Background: a hobby robot car measures its travel with a light-beam fork sensor at each wheel. This part turns with the wheel and breaks the beam.

Requirements:
- Count at least 18 steps a turn, up to 240 rpm.
- Seat on the shaft's end: 4.8 mm round (±0.04) with flats 3.6 mm apart, 2.4 mm long, ending at a shoulder.
- Go on by hand, stay on without glue, and not slip.
- The fork has a 5 mm gap. Its beam passes 8 to 10 mm from the shaft's axis.
- The deck's top face lies 11.5 mm below the axis. An opening in it, 6 mm along the shaft and 20 mm across, lets the part dip in.
- Block light fully between steps.
- 80,000 a year; the shop's laser cuts slots under 2 mm wide only in sheet up to 2 mm thick.

Black acrylic blocks the beam, and laser cutting makes outline, slots and socket in one pass. The narrow slots limit the sheet to 2 mm, which also runs freely in the 5 mm fork.

Twenty slots give 18 degrees a step. Each is 3.2 mm long and 1.45 mm wide, centred 8.8 mm from the axis, so it covers the beam from 7.2 to 10.4 mm. The webs are narrowest at the inner end: 2π × 7.2 / 20 − 1.45 = 0.8 mm. Further in they would burn away.

The disc is 24.4 mm across, which leaves a 1.8 mm ring outside the slots and dips 0.7 mm into the deck's opening.

The socket is 0.1 mm loose on round and flats, and the flats carry the turn. Two ribs 0.5 mm wide stand 4.70 mm apart and grip the 4.8 mm seat. I estimate 20 N to push it on, to be tested.

The model, in build123d:

```python
"""Encoder disc."""

from build123d import *

DISC_D = 24.4
DISC_T = 2  # the thickest sheet in which the laser cuts slots this narrow
DISC_SLOTS, DISC_SLOT = 20, (3.2, 1.45)
DISC_SLOT_R = 8.8  # far enough out to leave webs that don't burn away
SHAFT_AF = 3.6
DISC_SEAT_D = 4.8  # the inner end steps down under the disc, which stops on that shoulder
DISC_FIT = (0.1, 0.1)
CRUSH_RIB_W = 0.5


def flatted(diameter, across_flats):
    """A circle with two flats, which face +y and -y."""
    with BuildSketch() as section:
        Circle(diameter / 2)
        Rectangle(diameter + 1, across_flats, mode=Mode.INTERSECT)
    return section.sketch


def push_socket(diameter, play, crush):
    """A socket for the flatted shaft, with a crush rib on each round side."""
    bore = flatted(diameter + play, SHAFT_AF + play)
    with BuildSketch() as socket:
        add(bore)
        Rectangle(2 * diameter, CRUSH_RIB_W, mode=Mode.SUBTRACT)
        add(flatted(diameter - crush, CRUSH_RIB_W))
    return socket.sketch


socket = push_socket(DISC_SEAT_D, *DISC_FIT)
with BuildPart() as disc:
    with BuildSketch():
        Circle(DISC_D / 2)
        add(socket, mode=Mode.SUBTRACT)
        with PolarLocations(DISC_SLOT_R, DISC_SLOTS):
            Rectangle(*DISC_SLOT, mode=Mode.SUBTRACT)
    extrude(amount=DISC_T)

result = disc.part
```
